A pool robot is lifted out full of water, which should run out through its floor by itself. While the pump runs, the same openings must stay shut.

Datum: underside of the floor, on the axis of the 5 mm fixing hole.

- The floor is 3 mm thick.
- Five drain ports of 15.5 mm lie on a 33 mm circle round the fixing hole.
- The pump pulls up to 0.05 bar below the outside pressure inside the hull. On lifting, about 100 mm of water stands over the ports.
- The pool floor is 15 mm below.
- It must go in by hand, without tools or further parts.
- Chlorinated or salt water, grit.
- Two in each machine, 40,000 a year.

Pressure can work this valve: suction holds a flap under the floor shut, and the water's weight opens it. A soft disc with its own plug does that in one piece of EPDM, which stands pool chemicals and is pressed in a shut mould.

The disc is 62 mm across. The ports reach out to a radius of 24.25 mm, so it laps them by 6.75 mm. At 1.5 mm thick it bridges a 15.5 mm port under 0.05 bar with only about 0.2 MPa of bending stress, yet 100 mm of water pushes it down with about 0.9 N over the five ports. It takes little of the 15 mm below the floor.

The 5 mm stem has a 3 mm grip, the floor's thickness. Its barb is 6.4 mm wide behind the floor and tapers to 3.8 mm, so it can be pushed through the hole and then holds.

CAD program (FreeCAD, mm):

```python
"""Drain valve."""

import math

import FreeCAD as App
import Part
from FreeCAD import Vector

DEEP_DRAFT = 0.6
CHASSIS_WALL = 3
DRAIN_D = 62
DRAIN_STEM_D = 5


def slope(length, degrees):
    return length * math.tan(math.radians(degrees))


def post(d, z0, z1, draft=DEEP_DRAFT, lead=0.6):
    """A round boss of diameter d at z0. It narrows down to z1 by its draft; lead chamfers its far end."""
    r = d / 2 - slope(z0 - z1, draft)
    end = Part.makeCone(r - lead, r, lead, Vector(0, 0, z1))
    side = Part.makeCone(r, d / 2, z0 - z1 - lead, Vector(0, 0, z1 + lead))
    return end.fuse(side)


def pull_through_plug(d, grip):
    stem = Part.makeCylinder(d / 2, grip)
    collar = Part.makeCylinder(d / 2 + 0.7, 0.5, Vector(0, 0, grip))
    tip = Part.makeCone(d / 2 + 0.7, d / 2 - 0.6, 2.3, Vector(0, 0, grip + 0.5))
    return stem.multiFuse([collar, tip])


valve = post(DRAIN_D, 0, -1.5, lead=0.6)
valve = valve.fuse(pull_through_plug(DRAIN_STEM_D, CHASSIS_WALL)).removeSplitter()

result = valve
Part.show(result)
```
